The pocket tool needs a folding driver for PH1 cross screws to ISO 8764-1, up to 0.5 N m. Annual quantity is 200,000.

Datum: the pivot, driver open; x to the tip, spine towards -y. The post is 3.9 mm; the gap is 2.1 mm beside it and 3.6 mm beyond x = 6. It swings 180 degrees over a 0.7 mm leaf spring, which must click it home at each end and stop it when open. Open, the leaf's face is at y = -4.1 from x = -6.4 to 4, where it ends; shut, it is at y = 4.1 from x = -4 to 6.4. It may yield 0.35 mm.

Shut, folded jaws fill y > 0 from 15 to 45 mm. The room ends at 49 mm, and at y = -6.5. The far neighbour is lifted first, freeing that face for a nail. Rain is normal.

A flat tang and a round fluted tip in one piece would take many cuts from bar. Metal injection moulding makes both at once in stainless 420, hardened to 50 HRC for the tip. The four flutes are square Vs with faces along and across the tool's pull, so two mould halves release them.

The shank stays on the spine side, between y = -5.7 and -1.3, clear of the folded jaws. At 4.4 by 2 mm it sees about 110 MPa from 0.5 N m, away from the nail groove. It runs into a 3 mm round bit that ends at 40.2 mm, with the standard's 1.27 mm point and 0.5 mm wings.

On the tang, flats 4.1 mm from the pivot rest on the leaf, and lobes 1.7 mm behind the pivot snap the driver home. A shoulder at x = 4 stops against the leaf's end. The nail groove is in the far face, which is free once the neighbour is up.

The part in FreeCAD (millimetres):

```python
"""Cross driver."""

from math import cos, radians, sin, tan

import FreeCAD as App
import Part
from FreeCAD import Vector

PIVOT_HOLE = 4
DRIVER_T = 2
FLAT, LOBE, SHOULDER, SPINE = 4.1, 1.7, 4, -5.7  # the leaf presses on an oiled flat, which ends LOBE behind the post, and snaps it shut or open; the shoulder meets the leaf's end
TANG_BACK = (-4.2, 2.7, 4)  # rounded so that it lifts the leaf no further than the lobes do
TANG = [(7.5, FLAT, 0.8), (-LOBE, FLAT, 0.8), TANG_BACK, (TANG_BACK[0], -TANG_BACK[1], TANG_BACK[2]), (-LOBE, -FLAT, 0.8), (SHOULDER, -FLAT), (SHOULDER, SPINE, 0.4)]
NICK_X, NICK_Y, NICK_R, NICK_W = 21.2, -4.4, 16, 1.4  # nail groove: a crescent with walls at 45 degrees
SHANK_END, SHANK_EDGE, BIT_D, BIT_END, FLUTE_L = 28.7, -1.3, 3, 40.2, 6.2
BIT_TIP, BIT_CONE, WING_T, WING_L, FLUTE_ANGLE = 1.27, 26.5, 0.5, 2.8, 7  # cross tip PH1 to ISO 8764-1; each flute is one square V
DRIVER = TANG + [(SHANK_END, SPINE, 0.4), (SHANK_END, SHANK_EDGE, 0.4), (8.5, SHANK_EDGE, 2)]


def polar(r, angle):
    return r * cos(radians(angle)), r * sin(radians(angle))


def outline(corners):
    """The face inside a line through corners (x, y), or (x, y, radius) where they are rounded."""
    points = [Vector(c[0], c[1], 0) for c in corners]
    bends = []
    for i, corner in enumerate(corners):
        point = points[i]
        if len(corner) == 2:
            bends.append([point])
            continue
        radius = corner[2]
        back = (points[i - 1] - point).normalize()
        ahead = (points[(i + 1) % len(points)] - point).normalize()
        half = back.getAngle(ahead) / 2
        reach = radius / tan(half)
        middle = (back + ahead).normalize() * (radius / sin(half) - radius)
        bends.append([point + back * reach, point + middle, point + ahead * reach])

    edges = []
    for i, bend in enumerate(bends):
        edges.append(Part.LineSegment(bends[i - 1][-1], bend[0]).toShape())
        if len(bend) == 3:
            edges.append(Part.Arc(*bend).toShape())
    return Part.Face(Part.Wire(edges))


def turned(corners):
    """A solid of revolution about x, from corners (x, r)."""
    return outline(corners).revolve(Vector(0, 0, 0), Vector(1, 0, 0), 360)


def plate(corners, thickness):
    bottom = Vector(0, 0, -thickness / 2)
    body = outline(corners).extrude(Vector(0, 0, thickness)).translated(bottom)
    return body.cut(Part.makeCylinder(PIVOT_HOLE / 2, thickness, bottom))


def nail_groove(thickness):
    """In the far face."""
    cone = Part.makeCone(
        NICK_R, NICK_R - NICK_W, NICK_W,
        Vector(NICK_X, NICK_Y + NICK_W - NICK_R, -thickness / 2), Vector(0, 0, 1),
    )
    start = Vector(NICK_X - NICK_R, NICK_Y, -thickness / 2)
    triangle = Part.makePolygon([
        start,
        start + Vector(0, NICK_W, 0),
        start + Vector(0, NICK_W, NICK_W),
        start,
    ])
    return Part.Face(triangle).extrude(Vector(2 * NICK_R, 0, 0)).common(cone)


cone = (BIT_D - BIT_TIP) / 2 / tan(radians(BIT_CONE))
core = WING_T / 2 / sin(radians(45))

# it rises gently along the wings, then runs out
sections = []
for back, r in ((0, core), (WING_L, core + WING_L * tan(radians(FLUTE_ANGLE))), (FLUTE_L, BIT_D / 2)):
    x = BIT_END - back
    y, z = polar(r, 45)
    sections.append(Part.makePolygon([
        Vector(x, y, z),
        Vector(x, y + BIT_D, z),
        Vector(x, y + BIT_D, z + BIT_D),
        Vector(x, y, z + BIT_D),
        Vector(x, y, z),
    ]))
flute = Part.makeLoft(sections, True, True)

bit = turned([(SHANK_END - 2, 0), (SHANK_END - 2, DRIVER_T / 2 - 0.2), (SHANK_END, BIT_D / 2), (BIT_END - cone, BIT_D / 2, 2), (BIT_END, BIT_TIP / 2), (BIT_END, 0)])
bit = bit.rotated(Vector(0, 0, 0), Vector(1, 0, 0), 30)  # puts the seam in a flute, so that it splits no wing
for i in range(4):
    bit = bit.cut(flute.rotated(Vector(0, 0, 0), Vector(1, 0, 0), 90 * i))

driver = (
    plate(DRIVER, DRIVER_T)
    .fuse(bit.translated(Vector(0, (SPINE + SHANK_EDGE) / 2, 0)))
    .cut(nail_groove(DRIVER_T))
)

result = driver
Part.show(result)
```
